This part closes the rear of a 39 kg servo motor and carries the rear one of its two lifting points. Measure from its joint face, rearward, and from the shaft axis.

- The joint is 190 mm square with 32 mm corners, on a gasket held at 1 mm.
- Four M8 threads in the motor stand at ±76 mm; screws are 30 mm long.
- The opening to be covered reaches 88 mm to the sides and 83 mm up.
- A lifting eye with M10 × 17 mm thread, 25 mm collar and 45 mm ring points upward. Its ring must turn freely as it is screwed in.
- A power socket on top of the motor ends 8 mm ahead of the joint face and rises 153.5 mm above the axis.
- The eye may have to carry the whole motor.
- Up to 99 mm of length is free.
- Dust, splashes, 1,500 a year.

The eye decides the shape. A plain cover 21 mm deep would put it about 10 mm behind the joint, and its ring, 22.5 mm in radius, would strike the socket. I move the eye back to 33 mm, on a lug cast 30 mm square that runs to 47 mm. The ring then clears the socket by 18 mm.

Hung from this eye alone, the motor tips nose down and pulls largely along its shaft. At worst the whole weight, 383 N, pulls that way at the top of the ring's opening, 48.5 mm above the middle of the lug's root. It bends the lug with 18.6 Nm, about 5.1 MPa in the 27 mm of height left under the eye's seat, and the direct pull adds 0.5 MPa: little for A356. The 7 mm back at the lug's root works harder: if a strip no wider than the lug took all the bending, it would see 76 MPa, about half the yield of A356-T6.

The eye itself falls short. A rigid eye bolt is made for pulls up to 45° from its shank, in the plane of its ring, and this pull leans further. A swivel eye bolt M10, rated for the motor's 39 kg or more in side pull, must take its place, with a hub that sits within the 40 mm spot face and a ring that clears the socket. Until then the motor must not hang from this eye alone. A 40 mm spot face, 87 mm above the axis, gives the collar a flat seat and the ring room to turn.

At 1,500 a year a permanent mould in A356 pays, and the lug comes with the casting. The sides and the hollow have draft. The back is 7 mm thick, and the corners stay solid for the screws, whose heads sink 8.2 mm. Only the joint face, the screw holes and the eye's seat and thread are machined.

The model, in build123d:

```python
"""Large cover."""

import math
from functools import cache
from types import SimpleNamespace as Sizes
from build123d import *

STOCK = 1.5  # machining stock on castings
DRAFT = 2
GASKET_GAP = 1
PITCH = {3: 0.5, 4: 0.7, 5: 0.8, 6: 1, 8: 1.25, 10: 1.5, 12: 1.75}
CLEARANCE = {3: 3.4, 4: 4.5, 5: 5.5, 6: 6.6, 8: 9}
COUNTERBORE = {3: 6, 4: 8, 5: 9.5, 6: 11, 8: 15}
BEARING = {3205: (25, 52, 20.6), 6000: (10, 26, 8), 6201: (12, 32, 10), 6204: (20, 47, 14), 6206: (30, 62, 16), 6307: (35, 80, 21), 6803: (17, 26, 5), 32005: (25, 47, 15)}
DOUBLE_ROW = 3205  # it carries the middle motor's belt pull inside the circle of the cap screws
LARGE = Sizes(
    name="Large", at=(0, 0, 95), side=190, corner=32,
    flange_t=10, flange_r=18, spigot=180, spigot_h=4, bolt_circle=215, bolt_hole=14, bolt_seat=26,  # IEC 60072 flange FF215, for M12
    shaft=32, shaft_l=58, centre_thread=12,  # IEC 60072 shaft end, DIN 332 centre
    plate_z=59, nut_z=63, housing_z=72, shield_z=258, cover_z=350, end_z=372,
    recess=172, floor_z=26, hub=70, hub_z=1, seal=(47, 7), ribs=16, rib=3.5, rib_z=3, neck=186, neck_rib=5, neck_blend=6,
    cap_circle=90, cap_angle=45, cap_screw=(5, 50), cap_seat=9, boss=14, plate_at=(116, 36),
    tie=8, tie_at=(76, 76), tie_l=220, cover_screw=(8, 30), pad=(85, 85, 98),
    # inside
    wall=7, web=8, skim=0.5, register=8, register_wall=6, dowel=(4, 12), earth_screw=(6, 14), void=(5.5, 7), roof=5,
    front_bearing=6307, front_z=31, abutment=4, cap=106, cap_t=7, rear_bearing=6206, rear_z=3, tacho_z=38, windows=[(0, 63, 20)], earth_at=(45, 45), earth_pad=4, earth_turn=45,
    stator=170, shrink=0.25, bore=110, stack_z=82, stack=140, slots=36, slot=(3, 5.2, 17), end_turn=32, gap=1, band=0.5, magnet=4.5, segments=4,
    shoulder=44, seat=45, tight=0.06, collar=52, lead=4, ptc=115, stator_pin=(6, 12), spring=(0.5, 4, 3), grommet=(1.5, 2))
MIDDLE = Sizes(
    name="Middle", at=(192, 55, 71), side=142, corner=20,
    flange_t=10, flange_r=12, spigot=130, spigot_h=3.5, bolt_circle=165, bolt_hole=11, bolt_seat=22,  # IEC 60072 flange FF165, for M10
    shaft=24, shaft_l=50, centre_thread=8,  # IEC 60072 shaft end, DIN 332 centre
    plate_z=47, nut_z=52, housing_z=59, shield_z=261, cover_z=306, end_z=314,
    recess=102, floor_z=20, hub=46, hub_z=2, seal=(35, 7), ribs=20, rib=2.5, rib_z=-2, rib_dish=(3, 7), groove=(109, 120, 10), bridge=18, neck=140, neck_rib=2, neck_flat=56, neck_waist=126,
    cap_circle=62, cap_angle=0, cap_screw=(5, 40), cap_seat=11, boss=12, plate_at=(102, 31),
    tie=6, tie_at=(58.3, 58.3), tie_l=230, cover_screw=(4, 12), plug_z=16, land=(40, 0.6), pry=(6, 2, -24), power_at=(18.5, 245), signal_at=(-10, 276), pad=(26, 26, 71.5),
    # inside
    wall=6, web=7, skim=0.5, register=7, register_wall=5, dowel=(4, 12), earth_screw=(4, 10), void=(4.5, 5), roof=4,
    front_bearing=DOUBLE_ROW, front_z=24.4, abutment=2.5, cap=74, cap_t=6, rear_bearing=6204, rear_z=-15, tacho_z=15, windows=[(-8, 45, 12), (14, 44, 12)], earth_at=(44, 22), earth_pad=2, earth_turn=45,
    stator=125, shrink=0.2, bore=80, stack_z=68, stack=120, slots=36, slot=(2.4, 4, 13), end_turn=25, gap=0.8, band=0.5, magnet=3.7, segments=3,
    shoulder=31, seat=33, tight=0.06, collar=39, lead=2.8, ptc=125, stator_pin=(5, 10), spring=(0.5, 3, 3), grommet=(1.5, 1.5))
GEAR = Sizes(
    at=(326, 97, 38), side=76, flange_t=7, chamfer=2.5, pilot=70, pilot_h=18, bolt_circle=85, bolt_hole=6.6,
    shaft=22, shaft_l=56, shaft_end=36, centre_thread=8, key=(6, 28, 3.5),  # DIN 6885 key: width, length, depth in the shaft
    seal=(35, 52, 7), nut_holes=(2.5, 30, 73), barrel=74, waist=(71, 17), scoop=(12, 34.5), plate_z=39, ring_z=48, input_z=71, input_t=8, neck=72,
    adapter_z=93, adapter_t=8, adapter=72, tie=(5, 40), tie_at=30.5, plug_z=28,
    # inside
    module=0.8, sun=18, planet=27, ring=72, planets=3, width=10, register=62, register_play=0.02, register_l=5, room=54, oil_port=4,
    backlash=0.01, needle_play=0.01,  # off each gear's teeth, and on the planet pins
    bearing=32005, bearing_z=(-9, 31), nut_thread=(24, 1.5), carrier=50, carrier_t=6, cheek_t=4, cheek_bore=20, pin=8, pin_end=6, needle=12, thrust=(14, 0.5),
    input_bearing=6803, input_bearing_z=71.5, input_way=23, input_seal=(20, 28, 4),
    clamp=28, clamp_z=(82, 93.5), clamp_mid=88, clamp_screw=(4, 12), clamp_at=9, slit=2, cross_slit=1, clamp_room=33, access_seat=3.5, neck_spigot=(38, 3),
    adapter_circle=49, adapter_screw=(4, 12), dowel=(3, 8))
SMALL = Sizes(
    name="Small", at=(GEAR.at[0], GEAR.at[1] + GEAR.adapter_z + GEAR.adapter_t, GEAR.at[2]), side=70, notch=21, notch_r=8,
    flange_t=7, flange_chamfer=4, housing_z=19, shield_z=140, cover_z=171, end_z=178, plate_at=(56, 2), pad=(54, 28, 37), socket_x=13.5, splay=4,
    # inside
    spigot=60, spigot_h=2.5, bolt_circle=75, bolt_hole=5.5, shaft=11, shaft_l=23, centre_thread=4,  # IEC 60072 flange FF75
    hub_z=-2.5, seal=(22, 5), cap_circle=40, cap_angle=45, cap_screw=(3, 20), cap_seat=1, tie=3, tie_at=(30.5, 16.5), tie_l=140, cover_screw=(3, 10),
    room=55, tie_way=3.8, wall=4, web=4, skim=0, register=6, register_wall=4, dowel=(2, 8), earth_screw=(3, 8),
    front_bearing=6201, front_z=6, abutment=2.5, cap=48, cap_t=5, rear_bearing=6000, rear_z=-10, tacho_z=11, windows=[(11.5, 18.3, 6), (-11.5, 18.3, 6)], earth_at=(0, 21.5), earth_pad=2, earth_turn=-90,
    stator=60, shrink=0.09, bore=32, stack_z=40, stack=70, slots=18, slot=(2, 3.4, 9), end_turn=14, gap=0.5, band=0.3, magnet=2.7, segments=4,
    shoulder=16, seat=15, tight=0.035, collar=19, lead=1.4, ptc=160, stator_pin=(2, 6), spring=(0.3, 3, 2.3), grommet=(0.75, 1))
FRAMES = (LARGE, MIDDLE, SMALL)
for f in FRAMES:
    f.housing_l, f.shield_l, f.cover_l = f.shield_z - f.housing_z, f.cover_z - f.shield_z, f.end_z - f.cover_z - GASKET_GAP
    f.rotor = f.bore - 2 * f.gap
    f.sleeve = f.rotor - 2 * f.band - 2 * f.magnet
    f.cap_z = f.front_z + BEARING[f.front_bearing][2]
    f.raw_bore = f.stator - 3
    f.register_d = f.stator + f.skim
    f.pins_z = [f.stack_z + 8, f.stack_z + f.stack * 3 / 4]
    f.stagger = 360 / f.slots / f.segments  # from one ring of magnets to the next: a skew of one slot pitch against cogging
    f.earth_z = f.web + f.earth_pad
    f.notch_floor = f.side / 2 - f.stator_pin[1] - 0.3
EYE = Sizes(thread=10, shank=17, outer=45, inner=25, collar=25, collar_h=8, height=45, front=(0, 15, 96), rear=(0, 384, 87), turn=(-12, -5))  # DIN 580 M10
EYE_LUG = Sizes(side=30, past=14, room=40)  # on the large cover: its section, how far it runs past the eye, and the seat in which the ring can turn


def corners(x, y):
    return [(x, y), (-x, y), (-x, -y), (x, -y)]


def rounded(points, plane=Plane.XY):
    """A face through (x, y) or (x, y, corner radius)."""
    with BuildSketch(plane) as sketch:
        with BuildLine():
            for (a, m, b), (following, _, _) in zip(bends := corner_arcs(points), bends[1:] + bends[:1]):
                if m:
                    ThreePointArc(a, m, b)
                if math.dist(b, following) > 1e-6:
                    Line(b, following)
        make_face()
    return sketch.sketch


def corner_arcs(points):
    """Start, middle and end of each corner's arc; a sharp corner has no middle."""
    arcs = []
    for before, p, after in zip(points[-1:] + points[:-1], points, points[1:] + points[:1]):
        if len(p) < 3 or not p[2]:
            arcs.append((p[:2], None, p[:2]))
            continue
        c = Vector(p[:2])
        u, v = (Vector(before[:2]) - c).normalized(), (Vector(after[:2]) - c).normalized()
        half = math.radians(u.get_angle(v)) / 2
        three = c + u * (p[2] / math.tan(half)), c + (u + v).normalized() * (p[2] / math.sin(half) - p[2]), c + v * (p[2] / math.tan(half))
        arcs.append(tuple((q.X, q.Y) for q in three))
    return arcs


def section(points):
    """Half a section through the axis, as (r, z)."""
    return rounded(points, Plane.XZ)


def square(side, r=0, chamfer=0):
    h = side / 2
    if not chamfer:
        return [(x, y, r) for x, y in corners(h, h)]
    return fourfold([(h, h - chamfer, r), (h - chamfer, h, r)])


def fourfold(quarter):
    return [(x * c - y * s, x * s + y * c, *r) for c, s in ((1, 0), (0, 1), (-1, 0), (0, -1)) for x, y, *r in quarter]


def outline(f):
    """The section of a motor's body."""
    if f is not SMALL:
        return square(f.side, f.corner)
    return fourfold([(f.side / 2, f.notch, 1.5), (f.notch, f.notch, f.notch_r), (f.notch, f.side / 2, 1.5)])


def hole(at, way, d, depth, **kind):
    """A machined hole. kind: through, tap (with pitch), ream, flat, cbore (d, depth), csk (d) with its cone, and jig if it is drilled in one."""
    h = Sizes(**{**dict(at=tuple(at), way=tuple(way), d=d, depth=depth, through=False, tap=False, ream=False, flat=False, cbore=None, csk=None, cone=90, jig=False, pitch=PITCH.get(d)), **kind})
    h.drill = round(d - h.pitch, 1) if h.tap else round(d - 0.2, 1) if h.ream else d
    h.drilled = depth + (0 if h.through else 2 * h.pitch if h.tap else 1 if h.ream and not h.jig else 0)
    h.point = 118 if h.jig else 140
    return h


def hole_section(h):
    r, tip = h.d / 2, 0 if h.flat or h.through else h.drill / 2 * math.tan(math.radians(90 - h.point / 2))
    if h.cbore:
        mouth = [(h.cbore[0] / 2, -1), (h.cbore[0] / 2, h.cbore[1]), (r, h.cbore[1])]
    elif h.csk:
        mouth = [(h.csk / 2, -0.01), (h.csk / 2, 0), (r, (h.csk / 2 - r) / math.tan(math.radians(h.cone / 2)))]
    else:
        mouth = [(r, -0.01)]
    end = [(r, h.depth)] + ([(h.drill / 2, h.depth), (h.drill / 2, h.drilled)] if h.drilled > h.depth else [])
    return section([(0, mouth[0][1]), *mouth, *end, (0, h.drilled + tip)])


def bores(holes):
    """The solids that a list of holes takes out."""
    return [Plane(h.at, z_dir=h.way) * Solid.revolve(hole_section(h).face(), 360, Axis.Z) for h in holes]


FRONT = (0, 0, -1)
DOWN = (0, -1, 0)


def eye_hole(x, seat, z, face=EYE.collar + 2, sunk=STOCK):
    """The thread of a lifting eye, spot-faced for its collar."""
    return hole((x, seat + sunk, z), DOWN, EYE.thread, sunk + EYE.shank + 2.5, tap=True, cbore=(face, sunk))


def rear_room(f):
    """The mouth of the feedback room: the corners stay full for the tie rods and cover screws, and the roof is thick enough for blind threads under the sockets."""
    h = f.side / 2 - f.wall
    octagon = square(2 * h, f.wall * 2, 2 * h - 2 * f.tie_at[0] + (f.tie / 2 + f.wall) * math.sqrt(2))
    return [(x + math.copysign(f.roof, x), y - f.roof, r) if y == h else (x, y, r) for x, y, r in octagon]


def room_sketch(f, plane):
    if f is not SMALL:
        return rounded(rear_room(f), plane)
    with BuildSketch(plane) as room:
        Circle(f.room / 2)
    return room.sketch


def cover_seat(f):
    """Height of the screws' seats over the cover's joint face."""
    return f.cover_l - f.cover_screw[0] - 0.2


@cache
def cover_casting(name):
    f = FRAME[name]
    with BuildPart() as lid:
        extrude(rounded(outline(f), Plane.XY.offset(-STOCK)), f.cover_l + STOCK, taper=1)
        extrude(room_sketch(f, Plane.XY.offset(-STOCK)), f.cover_l + STOCK - min(f.wall, f.cover_l - 3), taper=DRAFT, mode=Mode.SUBTRACT)
        if f is MIDDLE:  # the corners step down under the screw heads
            with BuildSketch(Plane.XY.offset(cover_seat(f) + 0.5)):
                with Locations(corners(f.side / 2, f.side / 2)):
                    Circle(f.corner + 4)
            extrude(amount=f.cover_l, taper=-5, mode=Mode.SUBTRACT)
            width, depth, y = f.pry  # notch in the edge, to lever the cover off
            with BuildSketch(Plane.XY.offset(-STOCK)):
                with Locations((-f.side / 2, y)):
                    Rectangle(2 * depth, width)
            extrude(amount=f.cover_l + STOCK, taper=-1, mode=Mode.SUBTRACT)
        if f is LARGE:  # lug for the rear lifting eye
            with BuildSketch(Plane.XY.offset(f.cover_l)):
                with Locations((EYE.rear[0], EYE.rear[2] + 2 * STOCK - EYE_LUG.side / 2)):
                    RectangleRounded(EYE_LUG.side, EYE_LUG.side, 2)
            extrude(amount=EYE.rear[1] + EYE_LUG.past - f.end_z, taper=DRAFT)
    return lid.part


def cover_holes(f):
    m = f.cover_screw[0]
    top = cover_seat(f) + 0.5 if f is MIDDLE else f.cover_l
    holes = [hole((x, y, top), FRONT, CLEARANCE[m], top, through=True, cbore=(COUNTERBORE[m], top - cover_seat(f))) for x, y in corners(*f.tie_at)]
    if f is LARGE:
        x, z, y = EYE.rear
        holes.append(eye_hole(x, y, z - f.cover_z - GASKET_GAP, EYE_LUG.room, f.side / 2 - y))
    return holes


FRAME = {f.name: f for f in FRAMES}
f = LARGE

with BuildPart() as lid:
    add(cover_casting(f.name))
    split(bisect_by=Plane.XY, keep=Keep.TOP)
    add(bores(cover_holes(f)), mode=Mode.SUBTRACT)

result = lid.part
```
